Closing the lock of a robot tool changer from below, this housing carries the tool on an ISO 9409-1-50-4-M6 flange 20 mm under the mating face, which with its centre is the datum. The upper housing meets it at Z -8.2, with 7.14 mm spigots 3.3 mm long and M5 threads at (±23.5, ±10.5); lock pads slide over a 38 × 34.1 mm area, with 10 mm ears to Y ±24.3 and undersides at Z -10.2, relieved to Z -8.7 at the back corners, lugs 22.8 × 7.8 mm reach down to Z -13.9 at X ±10, and 3 mm lever pins at (0, ±26) reach Z -13. A finger must get at the levers from both sides at X -12 to 2; modules hang beside it, 35 mm out at 45°, -45° and 180°. A 4 mm fork slides in over it from -X, between Z -3.8 and the upper housing's joint at Z -8.2. The pads' 3 mm roller pins reach Z -10.9 and travel between Y ±19.7 and ±15.8; the runners of two sliders, 2.8 × 16.4 mm at X ±17.5, reach Z -11.3. Air fittings of 8 mm stand out from X 33.2 at Y ±5.3 and hang down to Z -8.6. It passes 80 N m into the screws, up to 1,140 N each, and must be light, as it rides on the arm; 400 a year.

I turn and mill it from 7075-T6 and hard anodise it. The rim is 12.5 mm below the mating face, and a 63 mm boss carries on to the flange.

- The pad room's floor lies at Z -10.3, 0.1 mm under the pads. In its corners the floor rises to Z -8.9, because the flange's M6 holes come up there and must stay blind.
- The slots run right through for the lugs, which end 0.1 mm above the 6 mm deep centring recess.
- Screw heads sit in 9 mm counterbores, 6 mm deep, clear of the tool. The spigot holes are 7.2 mm and locate the housings.
- The lever pin holes are reamed 3.05 mm, so the housing passes over pins already seated above.
- Side cuts start at Y ±31.8 and let a finger reach the levers.
- Five 10 mm bores from above leave 1.5 mm floors and save mass.

The model, in CadQuery:

```python
"""Bottom housing."""

from math import acos, cos, degrees, radians, sin, sqrt, tan
import cadquery as cq

BODY_D = 74.5
SEAT_AT = 35
PORT_FACE, PORT_FACE_W = 33.2, 23
HORN_ANGLE, SCOOP_R = 22, 6.5
REAR_FLAT = 34.5
CORNER_R = 2
BREAK = 0.4
LEAD_IN = 0.3
BOLT_CIRCLE = 50
BOLT = 6
BOLT_THREAD = 8  # 7 of full thread and the tap's lead
REGISTER_D = 31.5  # H7 recess, g6 spigot
RECESS_DEPTH = 6
BOSS_D = 63  # h8
BOSS_CHAMFER = 0.8
DOWEL_D = 6
TOOL_DOWEL_DEPTH = 6
REAM_STOCK, REAM_RUN = 0.2, 0.6
PITCH = {5: 0.8, 6: 1, 7: 1, 8: 0.5}
TOOL_T = 20
RIM_T = 12.5
RIM_R = 1.5
SPLIT = 8.2  # leaves the fork 0.4 of play, twice its sheet's tolerance
LUG_PITCH = 20
SLOT_L, SLOT_W = 25, 10
GROOVE_TOP = 3.8
GROOVE_END_R = 3.15
SIDE_FLARE, REAR_FLARE = 2.4, 1.5
FLARE_TIP = 0.3
SIDE_FLARE_SPAN = (75, 115)
REAR_FLARE_SPAN = (10, -7.5)
FINGER_CUT_Y, FINGER_CUT_X = 31.8, (-12, 2)
HOLDER_W = 89
PIVOT_Y = 26
LOCK_Z = -(GROOVE_TOP + SPLIT) / 2
LEVER_SWING = 110  # degrees, up to the stop at the end of the lever's own cam slot
CAM_BASE = 6.3
CAM_LAW = {0: 0, 12: 1.2, 24: 2.3, 36: 2.98, 48: 3.37, 60: 3.67, 71: 3.83, 82: 3.66, 96: 3.9, 103: 3.85, LEVER_SWING: 3.7}
CAM_LIFT = max(CAM_LAW.values())
PIN_BORE = 3.05
PIVOT_PIN_L, PIVOT_PIN_PLAY = 14, 0.6  # ISO 2338 lets it be 0.5 longer
PIVOT_HOLE_TOP = 1  # the lever pins' upper ends, in the upper housing, lie this far above the mating face
PIVOT_HOLE_FOOT = PIVOT_HOLE_TOP - PIVOT_PIN_L - PIVOT_PIN_PLAY
ROLLER_PIN_L = 9.8  # a DIN 5402 needle roller, which is never over length
ROLLER_Y = PIVOT_Y - CAM_BASE
PIN_GROOVE_W = 3.6
ROOF, PAD_T, PAD_PLAY = 2.2, 8, 0.1
PAD_FLOOR = ROOF + PAD_T + PAD_PLAY
JAW_Y = 12
PAD_BACK, PAD_L = 17, 37.8
LEDGE_CUT, LEDGE_Z = 5.5, -8.9  # ledges in the corners of the pads' room keep the tool's bolt holes blind
EAR_W = 10
MILL_R, FINE_R = 2.2, 1.6  # inside corners, for cutters of 4 and 3 mm
PAD_TRAVEL = 3.8
RUNNER_W, RUNNER_H = 2.8, 1
SLIDER_L = 2 * (JAW_Y - PAD_TRAVEL)
PIN_GROOVE_H = ROLLER_PIN_L / 2 + PAD_PLAY
SCREW_CIRCLE, SCREW_ANGLE = 51.5, 24
SCREW_HOLE, SCREW_SINK_D, SCREW_SINK_DEPTH = 5.5, 9, 6
PILOT_D = 7.2
PILOT_H = 3.3
PILOT_AIR = 0.2
LIGHTENING_D, LIGHTENING_FLOOR = 10, 1.5
LIGHTENING_AT = [(8.3, 23.5), (-8.3, 23.5), (-25.2, 0), (-8.3, -23.5), (8.3, -23.5)]


def polar(radius, angle, centre=(0, 0)):
    return (centre[0] + radius * cos(radians(angle)), centre[1] + radius * sin(radians(angle)))


def pair(x, y):
    return [(x, y), (x, -y)]


LUGS = [(LUG_PITCH / 2, 0), (-LUG_PITCH / 2, 0)]
BOLTS = [polar(BOLT_CIRCLE / 2, 45 + 90 * k) for k in range(4)]
DOWEL_AT = (BOLT_CIRCLE / 2, 0)
SCREWS = [polar(SCREW_CIRCLE / 2, a) for a in (SCREW_ANGLE, 180 - SCREW_ANGLE, 180 + SCREW_ANGLE, -SCREW_ANGLE)]


def level(z):
    return cq.Workplane("XY", origin=(0, 0, z))


def drilled(at, along, *steps, point=140, mouth=0):
    """The room of a hole: (diameter, depth) steps, the drill's point and a chamfered mouth."""
    first = steps[0][0] / 2
    outline, depth = [(0, 0), (first + mouth, 0)] if mouth else [(0, 0)], mouth
    for d, to in steps:
        outline += [(d / 2, depth), (d / 2, to)]
        depth = to
    outline.append((0, depth + steps[-1][0] / 2 / tan(radians(point / 2))))
    hole = cq.Workplane("XZ").polyline(outline).close().revolve(360, (0, 0, 0), (0, 1, 0))
    return cq.Workplane(obj=hole.val().moved(cq.Plane(at, (1, 0, 0), along).location))


def tap_drill(size, depth):
    return (size - PITCH[size], depth + 1.55 * PITCH[size])


def tapped(at, along, size, depth):
    return drilled(at, along, (size, depth), tap_drill(size, depth))


def reamed(at, along, d, depth, point=140):
    return drilled(at, along, (d, depth), (d - REAM_STOCK, depth + REAM_RUN), point=point, mouth=LEAD_IN)


def body():
    r = BODY_D / 2
    seat, rear = degrees(acos(SEAT_AT / r)), degrees(acos(REAR_FLAT / r))  # half the angle that each flat spans
    foot = (PORT_FACE, PORT_FACE_W / 2)
    horn = 90 - HORN_ANGLE
    tip = polar((SEAT_AT * sqrt(2) - sum(foot)) / (cos(radians(horn)) + sin(radians(horn))), horn, foot)
    between = (135 + rear + 180 - seat) / 2
    return (
        level(-SPLIT)
        .moveTo(*tip)
        .lineTo(*polar(r, 45 + seat))
        .threePointArc(polar(r, 90), polar(r, 135 - rear))
        .lineTo(*polar(r, 135 + rear))
        .threePointArc(polar(r, between), polar(r, 180 - seat))
        .lineTo(*polar(r, 180 + seat))
        .threePointArc(polar(r, -between), polar(r, -135 - rear))
        .lineTo(*polar(r, -135 + rear))
        .threePointArc(polar(r, -90), polar(r, -45 - seat))
        .lineTo(tip[0], -tip[1])
        .lineTo(foot[0], -foot[1])
        .lineTo(*foot)
        .close()
        .extrude(SPLIT - RIM_T)
        .edges("|Z")
        .filter(lambda e: abs(e.Center().x - PORT_FACE) > BREAK)
        .fillet(CORNER_R)
        .edges("|Z")
        .filter(lambda e: abs(e.Center().x - PORT_FACE) < 0.01)
        .fillet(SCOOP_R)
        .faces("<Z")
        .edges()
        .fillet(RIM_R)
    )


def flare(outline, size):
    depth = size + FLARE_TIP / 2
    return outline.extrude(-(depth + BREAK)).faces("<Z").edges().chamfer(depth)


def side_flare():
    """45 degree lead-in on the side lip of the fork groove."""
    start, end = SIDE_FLARE_SPAN
    middle = (start + end) / 2
    path_r, r = BODY_D / 2 + FLARE_TIP, SIDE_FLARE + FLARE_TIP
    outline = (
        level(-SPLIT + BREAK)
        .moveTo(*polar(path_r + r, start))
        .threePointArc(polar(path_r + r, middle), polar(path_r + r, end))
        .threePointArc(polar(r, end + 90, polar(path_r, end)), polar(path_r - r, end))
        .threePointArc(polar(path_r - r, middle), polar(path_r - r, start))
        .threePointArc(polar(r, start - 90, polar(path_r, start)), polar(path_r + r, start))
        .close()
    )
    return flare(outline, SIDE_FLARE)


def rear_flare():
    """45 degree lead-in on the rear lip of the fork groove."""
    start, end = REAR_FLARE_SPAN[0] + 2 * SIDE_FLARE, REAR_FLARE_SPAN[1]
    width = 2 * (REAR_FLARE + FLARE_TIP)
    centre = polar((start + end) / 2, 45, polar(REAR_FLAT + FLARE_TIP, 135))
    outline = level(-SPLIT + BREAK).pushPoints([centre]).slot2D(start - end + width, width, 45)
    return flare(outline, REAR_FLARE)


def pad_room(depth, corner_cut=0):
    back = PAD_BACK + PAD_PLAY / 2
    room = level(0).rect(PAD_L + 2 * PAD_PLAY, 2 * back).extrude(-depth)
    if corner_cut:
        room = room.edges("|Z").chamfer(corner_cut)
    room = room.edges("|Z").fillet(MILL_R)
    ears = level(0).rect(EAR_W + 2 * PAD_PLAY, 2 * PIVOT_Y).extrude(-depth).edges("|Z").fillet(MILL_R)
    return (
        room.union(ears)
        .edges("|Z")
        .filter(lambda e: abs(e.Center().x) < EAR_W and abs(abs(e.Center().y) - back) < 0.01)
        .fillet(FINE_R)
    )


def tracks(width, depth):
    """Room for the travel of the roller pins' lower ends."""
    return (
        level(0)
        .pushPoints(pair(0, ROLLER_Y - CAM_LIFT / 2))
        .slot2D(CAM_LIFT + width, width, 90)
        .extrude(-depth)
    )


def runner_grooves(depth):
    """Grooves in both housings that keep the sliders out of the slots."""
    width = RUNNER_W + 2 * PAD_PLAY
    return level(0).rarray(PAD_L - RUNNER_W, 1, 2, 1).slot2D(SLIDER_L + width, width, 90).extrude(-depth)


def finger_cut():
    (rear, front), reach = FINGER_CUT_X, HOLDER_W / 2 - FINGER_CUT_Y
    return (
        level(0)
        .polyline([(rear, FINGER_CUT_Y), (front, FINGER_CUT_Y), (front + reach, HOLDER_W / 2), (rear - reach, HOLDER_W / 2)])
        .close()
        .extrude(-RIM_T)
        .edges("|Z")
        .filter(lambda e: e.Center().y < FINGER_CUT_Y + 0.01)
        .fillet(GROOVE_END_R)
    )


housing = body()
for room in (finger_cut(), side_flare(), rear_flare()):
    housing = housing.cut(room).cut(room.mirror("XZ"))

boss = level(-RIM_T).circle(BOSS_D / 2).extrude(RIM_T - TOOL_T).faces("<Z").edges().chamfer(BOSS_CHAMFER)
housing = housing.union(boss)
housing = housing.cut(drilled((0, 0, -TOOL_T), (0, 0, 1), (REGISTER_D, RECESS_DEPTH), point=180, mouth=BOSS_CHAMFER))
housing = housing.cut(level(0).pushPoints(LUGS).slot2D(SLOT_L, SLOT_W, 90).extrude(-TOOL_T))
housing = housing.cut(pad_room(-LEDGE_Z)).cut(pad_room(PAD_FLOOR, LEDGE_CUT))

mouth_edges = [e for w in housing.faces(">Z").val().innerWires() for e in w.Edges()]
housing = housing.newObject(mouth_edges).chamfer(LEAD_IN)

housing = housing.cut(tracks(PIN_GROOVE_W, PIN_GROOVE_H - LOCK_Z))
housing = housing.cut(runner_grooves(PAD_FLOOR + RUNNER_H + PAD_PLAY))
housing = housing.cut(level(0).pushPoints(LIGHTENING_AT).circle(LIGHTENING_D / 2).extrude(LIGHTENING_FLOOR - TOOL_T))

for x, y in SCREWS:
    housing = housing.cut(drilled((x, y, -TOOL_T), (0, 0, 1), (SCREW_SINK_D, SCREW_SINK_DEPTH), (SCREW_HOLE, TOOL_T)))
    housing = housing.cut(drilled((x, y, -SPLIT), (0, 0, -1), (PILOT_D, PILOT_H + PILOT_AIR), point=180, mouth=LEAD_IN))
for x, y in BOLTS:
    housing = housing.cut(tapped((x, y, -TOOL_T), (0, 0, 1), BOLT, BOLT_THREAD))
housing = housing.cut(reamed((*DOWEL_AT, -TOOL_T), (0, 0, 1), DOWEL_D, TOOL_DOWEL_DEPTH))
for x, y in pair(0, PIVOT_Y):
    housing = housing.cut(reamed((x, y, -SPLIT), (0, 0, -1), PIN_BORE, -PIVOT_HOLE_FOOT - SPLIT))

result = housing
```
